We need a block that does two jobs on a folding joint: it anchors a torsion spring's leg, and it is the bumper that ends the fold. Two per robot, 60 a year.

It sits on the flat lid of the moving link, its middle 35.5 mm from the joint. Call the lid's face z = 0, with y across the link and x along it. The lid has two pockets at y = ±4.5, each 7.4 mm along x, 3.2 mm wide and 1.7 mm deep. Posts under the 3 mm lid take 2 mm screws at y = ±11.2, up to 6.5 mm deep.

The leg is 1.3 mm wire running along x at y = 0, z = 7.15, and pushes across with up to 7 N. It must not lift above z = 9. The workshop wants to trim the preload a little either way.

The other link's edge, z = 1 to 5, strikes at y = 16 with up to 110 N.

110 N across the block would shift it on its screws, which have clearance. Two keys, 3 mm wide and 1.5 mm high, drop into the lid's pockets and take the blow: 110 / (2 x 7 x 1.2) = 6.5 MPa, as a 0.3 mm chamfer leaves 1.2 mm of their height to bear. The screws then only hold the block down.

The striking face at y = 16 is 6.5 mm high, so it covers the whole edge that meets it. The body is 7 mm along the link and rises to 11.5 mm in the middle.

Three slots at 4.6 mm spacing take the leg. One step at 35.5 mm from the joint changes the wind by about 7°. Each slot is 1.9 mm wide at its ends and 1.6 mm in the middle, where its roof is at 8.2 mm and keeps the leg down.

Closed slots, keys and sunk screw seats suit nylon powder printing in PA12, built with the slots upright. Screw heads sit at z = 6.5, which suits 2 x 16 mm screws.

The model, in FreeCAD:

```python
"""Spring block. Takes the leg of the torsion spring in one of three slots; its +y end meets the other link's edge."""

import FreeCAD as App
import Part
from FreeCAD import Vector

CLEAR = 2.3
HEAD_SINK = (4.2, 1.8)
BLOCK_T = 7
BLOCK_H = 11.5
BLOCK_CROWN = 18
BLOCK_STOP, BLOCK_HEEL = 16, 13.5  # its ends, from the link's axis
BLOCK_SCREW, BLOCK_SEAT = 11.2, 6.5
BLOCK_SLOT, BLOCK_SLOT_PITCH, BLOCK_SLOT_Z = (1.9, 5), 4.6, 6.8
BLOCK_THROAT = (3, 1.6, 8.2)  # length, width and top of a slot's middle, which keeps the leg down
KEY_W, KEY_H, KEY_APART = 3, 1.5, 9  # two keys across the block take the other link's blow


def counterbore(d, depth, sink):
    hole = Part.makeCylinder(d / 2, depth, Vector(0, 0, -depth))
    head = Part.makeCylinder(sink[0] / 2, sink[1], Vector(0, 0, -sink[1]))
    return hole.fuse(head)


profile = [
    (-BLOCK_HEEL, 0),
    (BLOCK_STOP, 0),
    (BLOCK_STOP, BLOCK_SEAT),
    (BLOCK_CROWN / 2, BLOCK_H),
    (-BLOCK_CROWN / 2, BLOCK_H),
    (-BLOCK_HEEL, BLOCK_SEAT),
]
points = [Vector(-BLOCK_T / 2, y, z) for y, z in profile]
block = Part.Face(Part.makePolygon(points + points[:1])).extrude(Vector(BLOCK_T, 0, 0))

cuts = []
slot_floor = BLOCK_SLOT_Z - BLOCK_SLOT[1] / 2
slot_end = (BLOCK_T - BLOCK_THROAT[0]) / 2
for step in (-1, 0, 1):
    y = step * BLOCK_SLOT_PITCH
    cuts.append(Part.makeBox(BLOCK_THROAT[0], BLOCK_THROAT[1], BLOCK_THROAT[2] - slot_floor,
                             Vector(-BLOCK_THROAT[0] / 2, y - BLOCK_THROAT[1] / 2, slot_floor)))
    for x in (-BLOCK_T / 2, BLOCK_THROAT[0] / 2):
        cuts.append(Part.makeBox(slot_end, BLOCK_SLOT[0], BLOCK_SLOT[1],
                                 Vector(x, y - BLOCK_SLOT[0] / 2, slot_floor)))
for y in (-BLOCK_SCREW, BLOCK_SCREW):
    screw = counterbore(CLEAR, BLOCK_H, (HEAD_SINK[0], BLOCK_H - BLOCK_SEAT))
    cuts.append(screw.translated(Vector(0, y, BLOCK_H)))
block = block.cut(cuts)

keys = [Part.makeBox(BLOCK_T, KEY_W, KEY_H, Vector(-BLOCK_T / 2, y - KEY_W / 2, -KEY_H))
        for y in (-KEY_APART / 2, KEY_APART / 2)]
block = block.fuse(keys).removeSplitter()
block = block.makeChamfer(0.3, [e for e in block.Edges if abs(e.CenterOfMass.z + KEY_H) < 0.01])

result = block
Part.show(result)
```
